Fuel fittings have to screw into our helicopter's petrol tanks, and the tank wall is only 1.5 mm aluminium sheet (5052). Design the piece that gives them their thread.

Every fitting has an M12 x 1.5 thread, 9 or 10 mm long, and seals with a ring against a flat face outside the tank. One kind is a hose union in the tank's floor; the other is a level probe, 8 mm thick, that hangs through the lid. There is at least 25 mm of flat sheet all round each position. A mechanic will tighten the fitting with about 25 N m, and the engine shakes the tank for thousands of hours. The joint with the tank must stay tight to petrol. We need 160 a year.

Sheet of 1.5 mm holds barely one turn of this thread, so the boss brings its own depth: 9.5 mm in all, or six turns.

It has two diameters. An 18 mm spigot, as long as the sheet is thick, drops into the hole and centres the boss. A 24 mm collar, 8 mm high, rests on the outside. The weld runs round the collar, away from the thread, and the step keeps the boss from falling through while it is tacked. The collar's top is the flat face for the sealing ring, and leaves 5 mm of land round the thread.

6061 welds well to the 5052 sheet and cuts a cleaner thread. The boss is turned and tapped from bar. Its thread goes right through, so fuel can leave by it and the 8 mm probe can pass. One boss serves floor and lid alike.

The model, in FreeCAD:

```python
"""Tank boss. Tapped M12 x 1.5."""

import FreeCAD as App
import Part
from FreeCAD import Vector

TANK_T = 1.5
BOSS_D = 18
BOSS_H = 8

# The corners (radius, z) of the half section, with 0.5 chamfers at the top
BOSS = [
    (6, -TANK_T),
    (BOSS_D / 2, -TANK_T),
    (BOSS_D / 2, 0),
    (12, 0),
    (12, BOSS_H - 0.5),
    (12 - 0.5, BOSS_H),
    (6 + 0.5, BOSS_H),
    (6, BOSS_H - 0.5),
]

points = [Vector(r, 0, z) for r, z in BOSS]
profile = Part.Face(Part.makePolygon(points + points[:1]))
piece = profile.revolve(Vector(0, 0, 0), Vector(0, 0, 1), 360)

result = piece
Part.show(result)
```
